On top of a cast glue tank at 200 °C sits this part, which closes it round the filling opening and carries the pump's air cylinder. The tank's rim is 216 x 244 mm outside with an 11 mm wall. From its middle, x to the right and y to the rear, pellets fall through a sheet metal neck 184 x 112 inside, centred at y -52, with feet 15 deep in front and behind. The pump's 16 mm rod passes at x -54, y 71. Round it stand four pillars with M6 threads, 48 apart in a square, which together push and pull with up to 1,180 N. Insulation begins no more than 13 mm above the rim. 400 a year are needed.

The pump's force decides the thickness. Between the rim screws, 205 apart, the pillars bend the strip behind the filling opening. At the right-hand pillars the moment is 37,000 N mm on a net width of 113 mm: 37,000 x 6 / (113 x 8²) = 31 MPa. At 4 mm it would be 123 MPa, more than 6061 keeps after long use at 200 °C. So I take 8 mm plate, laser-cut to 228 x 256 and anodised.

Six M5 screws hold it to the rim, countersunk so that the insulation lies flat. The one nearest the pump takes about 800 N.

The opening is 180 x 108, so only a 2 mm ledge is left inside the neck for pellets to lie on. The rod gets an 18 mm hole, 1 mm clear all round, because the plate must not guide it. The pillars' screws come from below through 6.6 mm holes, and the neck's feet screw into M4 threads.

CAD program (build123d, mm):

```python
"""Tank plate. It closes the tank round the filling hatch and carries the air cylinder."""

import math
from functools import cache
from build123d import *

UP = (0, 0, 1)
RIGHT = (1, 0, 0)
CUT = Mode.SUBTRACT


def grid(across, along):
    return [(a, b) for a in across for b in along]


def pair(pitch, middle=0):
    return (middle - pitch / 2, middle + pitch / 2)


def row(count, pitch, middle=0):
    return [middle + (k - (count - 1) / 2) * pitch for k in range(count)]


CLEAR = {3: 3.4, 4: 4.5, 5: 5.5, 6: 6.6, 8: 9}
COUNTERSINK = 2.24  # ISO 10642 head, in diameters
CASING_X = -43
FILL = (180, 108, 10)
FILL_Y = -52
NECK_SCREWS = grid(pair(120), pair(128, FILL_Y))
PUMP_AT = (-97, 71)
TANK = (216, 244, 160)
TANK_WALL = 11
TANK_R = 28
TANK_PLATE_T = 8
RIM_SCREWS = grid(pair(TANK[0] - TANK_WALL), row(3, 80))
PUMP_IN_TANK = (PUMP_AT[0] - CASING_X, PUMP_AT[1])
PUMP_ROD_D = 16
PILLARS = grid(pair(48), pair(48))


def on_z(points, z=0):
    return [(a, b, z) for a, b in points]


def shifted(points, a=0, b=0):
    return [(p + a, q + b) for p, q in points]


def facing(points, out, frame=Location()):
    """A place at each point, with its z axis along out."""
    return [frame * Plane(p, z_dir=out).location for p in points]


def outline(corners, plane=Plane.XY, radius=0):
    """A sketch through corners (a, b) or (a, b, radius)."""
    with BuildSketch(plane) as sketch:
        Polygon(*[c[:2] for c in corners], align=None)
        radii = [c[2] if len(c) > 2 else radius for c in corners]
        for r in sorted(set(radii) - {0}):
            fillet([v for v in sketch.vertices() if any(own == r and math.dist(c[:2], (v.X, v.Y)) < 1e-4 for c, own in zip(corners, radii))], r)
    return sketch.sketch


def block(x, y, z, radius=0, mode=Mode.ADD):
    with BuildSketch(Plane((sum(x) / 2, sum(y) / 2, min(z)), RIGHT, UP)) as sketch:
        size = abs(x[1] - x[0]), abs(y[1] - y[0])
        RectangleRounded(*size, radius) if radius else Rectangle(*size)
    extrude(sketch.sketch, abs(z[1] - z[0]), mode=mode)


def turned(profile, mode=Mode.ADD):
    """A profile of (radius, z) revolved about Z."""
    revolve(outline(profile, Plane.XZ), Axis.Z, mode=mode)


def windows(points, plane, size, depth, mode=CUT):
    """Openings of (length, width, corner radius) at points of a plane, sunk behind it."""
    length, width, radius = size
    with BuildSketch(plane) as sketch:
        with Locations(*points):
            if not radius:
                Rectangle(length, width)
            elif 2 * radius < width:
                RectangleRounded(length, width, radius)
            else:
                SlotOverall(length, width)
    extrude(sketch.sketch, -depth, mode=mode)


@cache
def hole_shape(profile):
    with BuildPart() as shape:
        turned(profile)
    return shape.part


def holes(points, out, *steps, point=False, countersink=0):
    """Holes in a face that looks along out, by steps of (diameter, depth); point: they end in the drill's cone."""
    profile, z = [(0, 0)], 0
    if countersink:
        profile.append((countersink / 2, 0))
        z = (steps[0][0] - countersink) / 2
    for d, depth in steps:
        profile += [(d / 2, z), (d / 2, -depth)]
        z = -depth
    profile.append((0, z - point * d / 2 / math.tan(math.radians(59))))
    with Locations(*facing(points, out)):
        add(hole_shape(tuple(profile)), mode=CUT)


def countersunk(points, out, size, through):
    holes(points, out, (CLEAR[size], through), countersink=COUNTERSINK * size)


with BuildPart() as plate:
    block(pair(TANK[0] + 12), pair(TANK[1] + 12), (0, TANK_PLATE_T), TANK_R)
    windows([(0, FILL_Y)], Plane.XY.offset(TANK_PLATE_T), FILL, TANK_PLATE_T)
    countersunk(on_z(RIM_SCREWS, TANK_PLATE_T), UP, 5, TANK_PLATE_T)
    holes(on_z(shifted(PILLARS, *PUMP_IN_TANK), TANK_PLATE_T), UP, (CLEAR[6], TANK_PLATE_T))
    holes(on_z([PUMP_IN_TANK], TANK_PLATE_T), UP, (PUMP_ROD_D + 2, TANK_PLATE_T))
    holes(on_z(NECK_SCREWS, TANK_PLATE_T), UP, (4, TANK_PLATE_T))

result = plate.part
```
